Between the air pump and the disposable tip of a pipetting head, this part carries both the air and the tip.

Mating parts, in mm from the part's lower end:

- Above: the pump barrel's socket, Ø8.1 and 16 deep, with its floor at 136. The air way in that floor is Ø3.
- Below: a cone that takes the tip. Its shoulder meets the lower end, and its spigot, Ø4.2 x 8, points up. The cone's bore is 2.
- Around it: a sleeve of bore 8.8 that slides 6 up and down.

It must be airtight at both joints, which are never opened again. Pushing on a tip loads it with about 20 N along its axis. The air inside should stay under 2 mL, since it acts as a spring between piston and liquid. Sample vapour and ethanol reach it. 50 are needed a year.

Stainless 304 stands up to vapour and ethanol, and drawn tube of 8 x 2 comes close to finished. It is sawn to 136 long, drilled at one end, tumbled and passivated.

The 8 mm outside leaves 0.05 all round in the barrel's socket, a proper gap for adhesive, and 0.4 to the sliding sleeve. Both joints are bonded, because they have to be airtight and stay closed.

The 4 mm bore holds 12.6 mm² x 136 mm = 1.7 mL of air, inside the limit.

The cone's spigot does not fit a drawn bore of 4, so the lower end is drilled to 4.3 for 8.5 mm. That gives the bond an even 0.05 gap and leaves half a millimetre beyond the spigot. A countersink to Ø5 leads the spigot in and takes up surplus adhesive. The cone's shoulder sits on the tube's end face, so the push from a tip goes into steel and not through the glue.

The part in FreeCAD (millimetres):

```python
"""Nozzle tube."""

import FreeCAD as App
import Part
from FreeCAD import Vector

PUMP_PLATE_Z = -156
PUMP_PLATE_T = 10
BARREL_FLANGE_T = 6
BARREL_L = 52
BARREL_SOCKET = 16
BARREL_TOP = PUMP_PLATE_Z + PUMP_PLATE_T + BARREL_FLANGE_T
NOZZLE_D, NOZZLE_WALL, NOZZLE_END, CONE_SPIGOT = 8, 2, -312, 8
CONE_SOCKET, CONE_SOCKET_MOUTH = 4.3, 5  # the tube's end is drilled to size for the cone's bond
NOZZLE_TOP = BARREL_TOP - BARREL_L + BARREL_SOCKET


def sleeve(bore, d, length):
    return Part.makeCylinder(d / 2, length).cut(Part.makeCylinder(bore / 2, length))


def cone_socket():
    hole = Part.makeCylinder(CONE_SOCKET / 2, CONE_SPIGOT + 0.5)
    sink = Part.makeCone(CONE_SOCKET_MOUTH / 2, CONE_SOCKET / 2, (CONE_SOCKET_MOUTH - CONE_SOCKET) / 2)
    return [hole, sink]


tube = sleeve(NOZZLE_D - 2 * NOZZLE_WALL, NOZZLE_D, NOZZLE_TOP - NOZZLE_END)
for cutter in cone_socket():
    tube = tube.cut(cutter)

result = tube.removeSplitter()
Part.show(result)
```
